- Lies under the screws that join a robot's cast aluminium arm to its shoulder gear, and protects the casting.
- Eight M8 cap screws on a 46 mm circle, heads 13 mm across, each tightened to about 25 kN.
- Casting: A356, yielding at about 200 MPa, with a flat seat of 62 mm diameter round the same axis, a 30 mm bore through its middle and 9 mm holes for the screws.
- The screws have 11 mm of thread in the gear if this part is 2 mm thick; each further millimetre is lost from that.
- The joint carries 217 N m at peak, reversing.
- Inside a closed housing with some grease.
- 1,000 a year.

Directly under a head, 25 kN on the 69 mm² between a 13 mm head and a 9 mm hole is 360 MPa. The casting would yield and the screws would lose their tension. Separate washers would each need placing deep inside the arm; one ring goes in at once.

The ring is 59.6 mm outside, 1.2 mm clear of the seat's edge all round, and 30 mm inside. That gives each screw about 197 mm² of casting, or 127 MPa on average. Near the screws it is more: 2 mm of steel widens the load of a 13 mm head only to about 16.2 mm, which leaves some 134 mm² between the hole and the ring's rim, or 187 MPa. The casting bears that with only 13 MPa in hand, and a torque wrench leaves some screws about a fifth tighter: at 30 kN it is 224 MPa, and the casting yields. So the ring as drawn is too thin, and must be 3 mm thick. That widens the load to about 17.8 mm and leaves some 162 mm², or 154 MPa at 25 kN and 185 MPa at 30 kN.

At 2 mm it keeps 11 mm of thread in the gear; at 3 mm it keeps 10 mm, still enough for an M8 screw in the gear's steel. The heads still press 360 MPa on the ring itself, above the 235 MPa at which mild steel yields, so it is 42CrMo4. It is flat with plain 9 mm holes, so laser cutting finishes it, and blackening is enough protection indoors.

The model, in FreeCAD:

```python
"""Clamp ring 2."""

import FreeCAD as App
import Part
from FreeCAD import Vector

CLEARANCE = {2.5: 2.9, 3: 3.4, 4: 4.5, 5: 5.5, 6: 6.6, 8: 9, 10: 11, 12: 13.5}
CLAMP_RING_T = 2  # steel rings that spread the output screws' load on the castings

inside, outside = 30, 59.6
bolts = (46, 8, 8)  # bolt rings are (circle, count, thread)

blank = Part.makeCylinder(outside / 2, CLAMP_RING_T)
holes = [Part.makeCylinder(inside / 2, CLAMP_RING_T)]
hole = Part.makeCylinder(CLEARANCE[bolts[2]] / 2, CLAMP_RING_T, Vector(bolts[0] / 2, 0, 0))
for k in range(bolts[1]):
    holes.append(hole.rotated(Vector(0, 0, 0), Vector(0, 0, 1), 360 * k / bolts[1]))

result = blank.cut(holes)
Part.show(result)
```
